In the waist of a toy robot, a rocker on an upright 5 mm acetal spindle makes the legs swing in opposite directions, and this part is the spindle's bearing. The two pelvis halves close on it from left and right, forming a pocket 2.4 mm high and 11.1 mm across, which reaches 12.7 mm in front of the spindle's axis and 10.7 mm behind; ledges about 1.1 mm deep hold at front and back only, and the space between them is open above and below. From the pocket's floor, the rocker's shoulder sits at 7.75 mm and a retaining clip 0.1 mm below. The rocker turns 20 degrees each way, unlubricated. If a child forces a foot, it pushes the spindle forward or back with 90 N, 11.1 mm above the floor. 100,000 a year.

A 90 N push well above the pocket tries to tip the bearing, so length matters more than diameter. I use the full height between clip and shoulder: a plate 2.4 mm thick that fills the pocket, with an 8.6 mm boss on it, gives a bearing 7.7 mm long. The bore is 5.1 mm at the top and opens slightly downward for draft, so the close fit is at the loaded end.

The tipping moment is about 0.9 N m, which the two ledges, 22 mm apart, answer with 40 N each. Beside the boss that bends the 11 mm wide plate with about 30 MPa. ABS bears this, without a large margin.

One undivided piece keeps the bore round, which a bearing split between the pelvis halves would not. Injection moulding suits it: the plate's edge is the parting line, and no slides are needed. The pelvis traps it, so there are no screws.

The front 2 mm of the plate is only 9 mm wide, as a key. The bore is 1 mm off the plate's middle, so a plate with two equal ends would also fit back to front, and put the spindle 2 mm too far forward; at 24 mm above the hips, that swings both legs back by almost 5 degrees. The narrow end bends with only about 7 MPa.

The key needs its match in the pelvis. I ask the pelvis's designer to narrow the front end of the pocket from 11.1 to 9.1 mm, 1 mm in each half; a reversed plate then holds the halves 1.9 mm apart. Without that, a reversed plate still goes in, and the narrow end has 1 mm of play to each side.

CAD program (build123d, mm):

```python
"""Rocker bridge. The rocker's bearing, on a plate that the halves of the pelvis trap. It is drawn as it stands in the robot, whose front is toward -Y: the pocket's floor is at Z = 152.3, and the spindle's axis at X = 0, Y = 6."""

import math
from build123d import *

DRAFT = 1.0
SLIGHT = 0.7
EYE_PLAY = 0.1
HIP = (6, 139)
SPINDLE_D = 5
BRIDGE_Z = (152.3, 154.7)
BRIDGE_HALF = 5.5
KEY_HALF, KEY_L = 4.5, 2  # the plate's narrow front end, which keeps it from being fitted back to front
BEARING_TOP = 160
RAILS = (-7, 17)


def tan(degrees):
    return math.tan(math.radians(degrees))


def outline(corners, inset=0.0, z=0.0):
    """A closed wire through corners (x, y) or (x, y, radius), drawn in by inset."""
    points = [Vector(c[0], c[1], z) for c in corners]
    way = math.copysign(1, sum(p.cross(q).Z for p, q in zip(points, points[1:] + points[:1])))
    turns = []
    for k, (corner, p) in enumerate(zip(corners, points)):
        a, b = (p - points[k - 1]).normalized(), (points[(k + 1) % len(points)] - p).normalized()
        p += Vector(0, 0, way).cross(a + b) * (inset / (1 + a.dot(b)))
        if len(corner) < 3:
            turns.append([p])
            continue
        r, half = max(corner[2] - inset * math.copysign(1, a.cross(b).Z * way), 0.15), math.acos(a.dot(b)) / 2
        turns.append([p - a * r * math.tan(half), p + (b - a).normalized() * (r / math.cos(half) - r), p + b * r * math.tan(half)])
    edges = []
    for turn, after in zip(turns, turns[1:] + turns[:1]):
        edges += [Edge.make_three_point_arc(*turn)] if len(turn) > 1 else []
        edges.append(Edge.make_line(turn[-1], after[0]))
    return Wire(edges)


def prism(corners, z0, z1, draft=DRAFT, inset=0.0, at=None):
    """An outline drawn from z0 to z1, narrowing by the draft. It has its true size at z0, or at the height at."""
    start = inset - abs((z0 if at is None else at) - z0) * tan(draft)
    return Solid.make_loft([outline(corners, start, z0), outline(corners, start + abs(z1 - z0) * tan(draft), z1)], ruled=True)


def post(centre, d, z0, z1, draft=SLIGHT):
    """A round post of diameter d at z0, narrowing toward z1."""
    plane = Plane((*centre, z0), x_dir=(0.6, 0.8, 0), z_dir=(0, 0, z1 - z0))
    if not draft:
        return Solid.make_cylinder(d / 2, abs(z1 - z0), plane)
    return Solid.make_cone(d / 2, d / 2 - abs(z1 - z0) * tan(draft), abs(z1 - z0), plane)


(front, back), (low, high), at = RAILS, BRIDGE_Z, (0, HIP[0])
tip, heel = front + 0.32, back - 0.32
right = [(KEY_HALF, tip, 1), (KEY_HALF, tip + KEY_L, 0.5), (BRIDGE_HALF, tip + KEY_L), (BRIDGE_HALF, heel, 1)]
plate = right + [(-x, *rest) for x, *rest in right[::-1]]
with BuildPart() as bridge:
    add([prism(plate, low, high), post(at, SPINDLE_D + 3.6, high - 0.5, BEARING_TOP)])
    add(post(at, SPINDLE_D + EYE_PLAY, BEARING_TOP + 0.5, low - 1, -SLIGHT), mode=Mode.SUBTRACT)

result = bridge.part
```
